This wall closes the rear of a delivery cart's electrical bay. Heights count from the floor plate it stands on; the bay is 160 high. It continues two 2 mm side walls, outer faces 215 mm off centre, ending 82 mm ahead of its rear face. Both corners are cut back 44 mm diagonally. The right one carries a 1.2 kg scanner on four M5 screws, 56 mm apart at heights 86 and 138, levelled there, its plug at 112. On the left one, seen from outside, 22 mm panel units sit at (-19, 98), (22, 98), (24, 47) and (-24, 47). A pull-off cover's magnets land there at ±22, heights 71 and 140, its 10 mm pegs at (0, 71) and (-10, 140). The cover fills an opening in the outer shell, 1 mm clear at each side. A light lead leaves at height 28. Caster carriers rise 12 mm into both corners. Warm air must escape. Indoors; 400 a year.

Magnets have to hold on it and it joins welded walls, so it is S235. One 2 mm sheet, laser cut and bent four times by 45 degrees, makes the back, both diagonals and the short returns that meet the side walls. The bends also stiffen it.

The scanner's screws pass through upright slots, 9 x 5.5 mm, in which it is levelled; its plug has a 26 mm hole. The panel units get 22.3 mm holes. The lower peg has a round 10.6 mm hole, and the upper one an upright slot 12.5 mm long, so only one peg sets the height. Upside down, the pegs would still enter, but as the upper one is 10 mm off centre, the cover would sit 10 mm to one side and foul its opening; so it fits one way up.

Thirteen upright slots, 60 x 7 mm, let the air out at the back. Openings 14 mm high at the foot of both corners clear the caster carriers by 2 mm. The light lead has a 20 mm hole for a grommet.

The part in CadQuery (millimetres):

```python
"""Rear wall. z = 0 is 160 below the top of the floor plate; the rear faces -y, and +x is the right, seen from behind."""

import math
import cadquery as cq

SIDES = (1, -1)  # right, left, seen from outside
THIN = 2
PLATE_T = 5
PLATE_Z = 155
FLOOR = PLATE_Z + PLATE_T
WAIST_X, WAIST_Y, WAIST_TOP, DIAGONAL, WALL_Y = 215, 370, 320, 44, 288
LOOM_Z = 272
LIGHT_HOLE_Z, LIGHT_HOLE_D = 188, 20
SHOE_ROOM = 14
SCANNER_SCREWS = [(a * 28, z) for a in SIDES for z in (246, 298)]
SCANNER_PLUG_Z = 272
SERVICE = {"Disconnect switch": (-19, 258), "Power button": (24, 207), "Charging socket": (22, 258), "Brake release switch": (-24, 207)}
MAGNET_Z = (300, 231)
PEG = (10, 25, 10)
PEG_X = (-10, 0)


def corner_plane(a, b, out=0):
    """Upright plane across a corner of the bay: z points outward along the diagonal, y is the height."""
    way = cq.Vector(a, b, 0).normalized()
    return cq.Plane(cq.Vector(a * WAIST_X, b * WAIST_Y, 0) + way * out, xDir=(-way.y, way.x, 0), normal=way)


def mirrored(half):
    return half + [(-c[0], *c[1:]) for c in reversed(half)]


def bay(inset, radius):
    """The rear of the bay as a solid block, set in from the outside of the sheet, with rounded bends."""
    x, y = WAIST_X - inset, WAIST_Y - inset
    leg = (DIAGONAL + inset) * math.sqrt(2) - 2 * inset
    return (
        cq.Workplane("XY", origin=(0, 0, FLOOR))
        .polyline(mirrored([(x, -WALL_Y), (x, leg - y), (x - leg, -y)]))
        .close()
        .extrude(WAIST_TOP - FLOOR)
        .edges("|Z and (not >Y)")
        .fillet(radius)
    )


service = True

# sheet with an inside bend radius of one thickness
wall = bay(0, 2 * THIN).cut(bay(THIN, THIN))

scanner = (
    cq.Workplane(corner_plane(1, -1, -DIAGONAL))
    .pushPoints(SCANNER_SCREWS)
    .slot2D(9, 5.5, 90)  # the scanner is levelled in these
    .pushPoints([(0, SCANNER_PLUG_Z)])
    .circle(13)
    .extrude(-THIN)
)
wall = wall.cut(scanner)

light = (
    cq.Workplane(corner_plane(-1, -1, -DIAGONAL))
    .pushPoints([(0, LIGHT_HOLE_Z)])
    .circle(LIGHT_HOLE_D / 2)
    .extrude(-THIN)
)
wall = wall.cut(light)

if service:
    panel = (
        cq.Workplane(corner_plane(-1, -1, -DIAGONAL))
        .pushPoints(list(SERVICE.values()))
        .circle(22.3 / 2)  # IEC 60947-5-1 panel hole
        .pushPoints([(PEG_X[0], MAGNET_Z[0])])
        .slot2D(PEG[0] + 2.5, PEG[0] + 0.6, 90)
        .pushPoints([(PEG_X[1], MAGNET_Z[1])])
        .circle(PEG[0] / 2 + 0.3)
        .extrude(-THIN)
    )
    wall = wall.cut(panel)

vents = (
    cq.Workplane("XZ", origin=(0, -WAIST_Y, LOOM_Z))
    .rarray(16, 1, 13, 1)
    .slot2D(60, 7, 90)  # vents, behind the shell
    .extrude(-THIN)
)
wall = wall.cut(vents)

if service:  # over the caster carriers
    shoe = cq.Sketch().rect(100, 2 * SHOE_ROOM).vertices().fillet(3).reset()
    for a in SIDES:
        wall = wall.cut(
            cq.Workplane(corner_plane(a, -1, -DIAGONAL))
            .center(a * 34, FLOOR)
            .placeSketch(shoe)
            .extrude(-30)
        )

result = wall
```
